This shell holds a lens, four infrared lamps and a sensor board, and rocks 16° each way in a dash camera's barrel. Sizes are in mm from the pivot, with y along the pivot's axis and z where the lens looks. The barrel's opening is 29.4 x 17.4. Beyond it, on each side, lie a ring socket 6.5 across and 1.6 deep and then a 4.2 hole to y 11.7; a 4 x 1.5 O-ring in the socket must hold the angle. The barrel's stop ribs await the shell's lower edge, 3 below the pivot.

The lens, 11.4 across with a 110° view, has its rim at z 10.3, and its glass domes up to z 11. Lamps of 3 mm at (±8.8, ±4.8) reach z 11.1 and must not glare into it. The board, 21.8 x 14, has its face at z -1 and screws at (±8.4, 0). A hand may push with 100 N. Yearly need: 100,000.

The mould parts through the trunnions. With 1° of draft both ways from there, this ABS shell needs no slide, and its lamp and lens holes lie along the pull.

At 24.8 x 17 mm it leaves 0.2 mm a side along the pivot and 2.3 mm at the ends for rocking. Walls are 1.3 mm.

The trunnions are 4 mm thick and 3.1 mm long, with rounded roots. Each takes 50 N about 2.45 mm from its root: 50 x 2.45 / 6.3 = 19 MPa. In the 6.5 mm socket the O-ring has 1.25 mm of room, so it is squeezed by 17%.

A bezel round the lens stands 1 mm above the face, 0.2 mm higher than the lamps, and shades the glass from them. Its mouth is countersunk at 70° to clear the lens's view. Two ribbed bosses inside carry the sensor board.

The model, in FreeCAD:

```python
"""Head."""

import FreeCAD as App
import Part
from FreeCAD import Vector
from math import cos, pi, radians, sin, tan

DRAFT = 1
FINE_DRAFT = 0.6
PILOT_D = 1.25
BOSS_D = 3.8
RIB = 1
TRUNNION_D = 4
TRUNNION_L = 3.1
HEAD, HEAD_R, HEAD_WALL, FACE_Z, SKIRT = (24.8, 17), 4, 1.3, 10.3, 3
BEZEL_D = 14.6
BEZEL_H = 1
LENS_D = 11.4
LAMPS = [(x, y) for x in (-8.8, 8.8) for y in (-4.8, 4.8)]
LAMP_D = 3
SENSOR_Z = -1
HEAD_SCREWS = [(-8.4, 0), (8.4, 0)]


def post(x, y, d, tip, root, draft=FINE_DRAFT):
    """A drafted boss or core pin along z, d across at its tip."""
    length = abs(root - tip)
    return Part.makeCone(
        d / 2,
        d / 2 + length * tan(radians(draft)),
        length,
        Vector(x, y, tip),
        Vector(0, 0, root - tip),
    )


def block(w1, d1, z1, w2, d2, z2):
    """A tapered block about the z axis, w1 x d1 at z1 and w2 x d2 at z2 above."""
    wedge = Part.makeWedge(
        -w1 / 2, z1, -d1 / 2, -d2 / 2, -w2 / 2,
        w1 / 2, z2, d1 / 2, d2 / 2, w2 / 2,
    )
    return wedge.rotated(Vector(0, 0, 0), Vector(1, 0, 0), 90)


def rib(x, y, w, d, tip, root, draft=FINE_DRAFT):
    """A drafted rib along z, w x d at its tip."""
    grow = 2 * abs(root - tip) * tan(radians(draft))
    return block(w, d, tip, w + grow, d + grow, root).translated(Vector(x, y, 0))


def rounded_block(r1, z1, r2, z2):
    """A tapered block on the head's corner centres, its corners r1 at z1 and r2 at z2."""
    w, d = HEAD[0] - 2 * HEAD_R, HEAD[1] - 2 * HEAD_R
    corners = []
    for i, (x, y) in enumerate([(w, d), (-w, d), (-w, -d), (w, -d)]):
        centre = Vector(x / 2, y / 2, z1)
        corner = Part.makeCone(r1, r2, z2 - z1, centre, Vector(0, 0, 1), 90)
        corners.append(corner.rotated(centre, Vector(0, 0, 1), 90 * i))
    along = block(w + 2 * r1, d, z1, w + 2 * r2, d, z2)
    across = block(w, d + 2 * r1, z1, w, d + 2 * r2, z2)
    return along.multiFuse([across] + corners).removeSplitter()


def head_room(inset):
    """The hollow of the head, so far under its skin."""
    less = inset - SKIRT * tan(radians(DRAFT))
    top = FACE_Z - inset
    r = HEAD_R - less
    return rounded_block(r, -SKIRT, r - (SKIRT + top) * tan(radians(DRAFT)), top)


def csk_hole(x, y, z, d, csk_d, angle, depth):
    """A countersunk hole, down from z."""
    bore = Part.makeCylinder(d / 2, depth, Vector(x, y, z - depth))
    csk = Part.makeCone(
        csk_d / 2,
        0,
        csk_d / 2 / tan(radians(angle / 2)),
        Vector(x, y, z),
        Vector(0, 0, -1),
    )
    return bore.fuse(csk)


# drafted both ways from the trunnions
head = rounded_block(HEAD_R, 0, HEAD_R - FACE_Z * tan(radians(DRAFT)), FACE_Z)
skirt = rounded_block(HEAD_R - SKIRT * tan(radians(DRAFT)), -SKIRT, HEAD_R, 0)
head = head.fuse(skirt).removeSplitter()
head = head.makeFillet(0.5, [e for e in head.Edges if e.BoundBox.ZMin > FACE_Z - 0.1])

# rounded at the root, with 0.2 chamfers at the end and where the rounding starts
r, end, root = TRUNNION_D / 2, HEAD[1] / 2 + TRUNNION_L, HEAD[1] / 2 - 0.1
start = 0.2 / 0.5
arc = [
    Vector(r + 0.5 - 0.5 * cos(a), root + 0.5 - 0.5 * sin(a), 0)
    for a in (start, (start + pi / 2) / 2, pi / 2)
]
outline = Part.makePolygon([
    arc[0],
    Vector(r, root + 0.5 + 0.2, 0),
    Vector(r, end - 0.2, 0),
    Vector(r - 0.2, end, 0),
    Vector(0, end, 0),
    Vector(0, 0, 0),
    Vector(r + 0.7, 0, 0),
    Vector(r + 0.7, root, 0),
    arc[2],
])
rounding = Part.Arc(arc[2], arc[1], arc[0]).toShape()
profile = Part.Face(Part.Wire(outline.Edges + [rounding]))
trunnion = profile.revolve(Vector(0, 0, 0), Vector(0, 1, 0), 360)
head = head.fuse(trunnion).fuse(trunnion.mirror(Vector(0, 0, 0), Vector(0, 1, 0)))

head = head.cut(head_room(HEAD_WALL))
head = head.fuse(post(0, 0, BEZEL_D - 0.4, FACE_Z + BEZEL_H, FACE_Z, 11))
for x, y in HEAD_SCREWS:
    head = (
        head.fuse(post(x, y, BOSS_D - 0.4, SENSOR_Z, FACE_Z - HEAD_WALL))
        .fuse(rib(x * 1.23, y, 2.4, RIB, SENSOR_Z, FACE_Z - HEAD_WALL))
        .cut(post(x, y, PILOT_D, FACE_Z - HEAD_WALL - 1, SENSOR_Z))
    )

head = head.cut(
    csk_hole(0, 0, FACE_Z + BEZEL_H, LENS_D + 0.3, LENS_D + 1.6, 70, BEZEL_H + HEAD_WALL)
)
for x, y in LAMPS:
    head = head.cut(csk_hole(x, y, FACE_Z, LAMP_D + 0.2, LAMP_D + 0.7, 90, HEAD_WALL))
for x, y, d in [(0, 0, LENS_D)] + [(*p, LAMP_D) for p in LAMPS]:  # lead-ins from behind
    head = head.cut(post(x, y, d, FACE_Z - HEAD_WALL + 0.5, FACE_Z - HEAD_WALL, 40))

result = head.removeSplitter()
Part.show(result)
```
